Two of a drone's four rotors turn clockwise, seen from ahead. Each has to lift 4.9 N in hover at about 6,500 rpm on no more than 0.07 N m, and pull 12 N at 10,250 rpm at full throttle. In cruise, at 15 to 17 m/s, it must still pull efficiently at 5,200 to 5,800 rpm.

It sits directly on the motor: an M5 stud, and round it a knurled seat 13.4 mm across. A left-hand nut clamps it, and bears 9 mm ahead of the seat. There is no key; the clamping alone transmits the torque.

Pylon and wing leave room for a disc of 240 mm. Grass and grit will hit it at take-off, and crews replace it themselves. At two per aircraft we need 6,000 a year, before spares.

A large disc hovers on less power, so the diameter goes to 229 mm, close to the room given. Pitch is 152 mm: at 5,800 rpm that advances 14.7 m/s, and the blade's camber of 4.5% keeps it pulling a little beyond that.

There are two blades. The chord is widest, 25 mm, at a radius of 50, and falls to 4.5 mm at the tip. Thickness grows from about 1.2 mm at the tip to about 4 mm at the hub. At full throttle each blade pulls 6 N, about 73 mm out from the hub's edge: 0.44 N m on roughly 15 mm³, or about 29 MPa before the pull of rotation is added. Glass-filled nylon suits that, and stands up to grit. A spin test must confirm it.

Inside a radius of 30 mm the blade flattens toward the hub, so that it joins within the hub's 9 mm height.

The hub is 13.4 mm across like its seat, and drafted both ways from its middle. The 5.1 mm bore is drilled after moulding, so it runs true.

The part in FreeCAD (millimetres):

```python
"""Propeller CW."""

import math
import FreeCAD as App
import Part
from FreeCAD import Vector

DRAFT = 1.5
STUD_D = 5
PROP_D, PROP_PITCH, PROP_HUB_D, PROP_HUB_HEIGHT = 229, 152, 13.4, 9             # 9 x 6 inch
BLADE_ROWS = [(4, 9, 4.2), (12, 12.5, 4), (22, 19, 3.2), (35, 24, 2.7), (50, 25, 2.3), (70, 21.5, 1.9), (90, 15.5, 1.5), (105, 10, 1.2), (PROP_D / 2, 4.5, 1)]   # radius, chord, thickness
BLADE_ROOT, BLADE_ROOT_ANGLE, BLADE_EDGE = 30, 14, 0.7      # inside that radius the blade flattens toward the hub
BLADE_CAMBER = 0.045                # of the chord


def slope(degrees):
    return math.tan(math.radians(degrees))


def curve(table, column=1):
    """A smooth function through a table's rows that never overshoots them."""
    xs, ys = [r[0] for r in table], [r[column] for r in table]
    rates = [(d - c) / (b - a) for a, b, c, d in zip(xs, xs[1:], ys, ys[1:])]
    slopes = [rates[0], *(2 * p * q / (p + q) if p * q > 0 else 0 for p, q in zip(rates, rates[1:])), rates[-1]]

    def value(x):
        k = min(max(sum(a <= x for a in xs) - 1, 0), len(xs) - 2)
        h = xs[k + 1] - xs[k]
        t = min(max((x - xs[k]) / h, 0), 1)
        return (1 - t) ** 2 * ((1 + 2 * t) * ys[k] + t * h * slopes[k]) + t * t * ((3 - 2 * t) * ys[k + 1] + (t - 1) * h * slopes[k + 1])
    return value


def section_points(point, count):
    """From the trailing edge over the top, round the nose and back underneath; point(u, side) gives each."""
    spots = [(1 - math.cos(math.pi * 0.9 * k / count)) / (1 - math.cos(math.pi * 0.9)) for k in range(count + 1)]
    return [point(u, 0) for u in spots[:0:-1]] + [point(u, 1) for u in spots]


def section(points):
    """A wing section: one spline, closed by the blunt trailing edge."""
    spline = Part.BSplineCurve()
    spline.interpolate(Points=points, Parameters=[float(k) for k in range(len(points))])
    return Part.Wire([spline.toShape(), Part.makeLine(points[-1], points[0])])


blade_chord, blade_thickness = curve(BLADE_ROWS, 1), curve(BLADE_ROWS, 2)
BLADE_STATIONS = [BLADE_ROWS[0][0] + (PROP_D / 2 - BLADE_ROWS[0][0]) * k / 22 for k in range(23)]
root_angle = curve([(0, 0), (BLADE_ROWS[0][0], BLADE_ROOT_ANGLE), (14, 32), (22, 39), (BLADE_ROOT, math.degrees(math.atan(PROP_PITCH / (math.tau * BLADE_ROOT))))])
blade_camber = curve([(0, 0), (PROP_HUB_D / 2, 0), (BLADE_ROOT, BLADE_CAMBER), (PROP_D / 2, BLADE_CAMBER)])


def blade_point(r, u, side):
    """On the blade along +x of a propeller that turns anticlockwise about +z."""
    angle = math.radians(root_angle(r)) if r < BLADE_ROOT else math.atan(PROP_PITCH / (math.tau * r))
    along = (0.42 - u) * blade_chord(r)
    half = 5 * blade_thickness(r) * (0.2969 * u ** 0.5 - 0.126 * u - 0.3516 * u ** 2 + 0.2843 * u ** 3 - 0.1036 * u ** 4)
    arch = 4 * blade_camber(r) * blade_chord(r) * max(u * (1 - u), 0) / math.cos(angle)
    high = arch + (-1) ** side * (half + BLADE_EDGE / 2 * u)
    return Vector(r, along * math.cos(angle), PROP_HUB_HEIGHT / 2 + along * math.sin(angle) + high)


def propeller():
    sections = [section(section_points(lambda u, side: blade_point(r, u, side), 7)) for r in BLADE_STATIONS]
    blade = Part.makeLoft(sections, True, False, False, 8)
    half_height = PROP_HUB_HEIGHT / 2
    end_radius = PROP_HUB_D / 2 - half_height * slope(DRAFT)
    lower, upper = [Part.makeCone(PROP_HUB_D / 2, end_radius, half_height, Vector(0, 0, half_height), Vector(0, 0, z)) for z in (-1, 1)]
    hub = lower.fuse(upper)
    body = hub.multiFuse([blade, blade.rotated(Vector(0, 0, 0), Vector(0, 0, 1), 180)]).removeSplitter()
    return body.cut(Part.makeCylinder((STUD_D + 0.1) / 2, PROP_HUB_HEIGHT)).removeSplitter()


part = propeller()
hand = -1

result = part if hand > 0 else part.mirror(Vector(0, 0, 0), Vector(1, 0, 0))
Part.show(result)
```
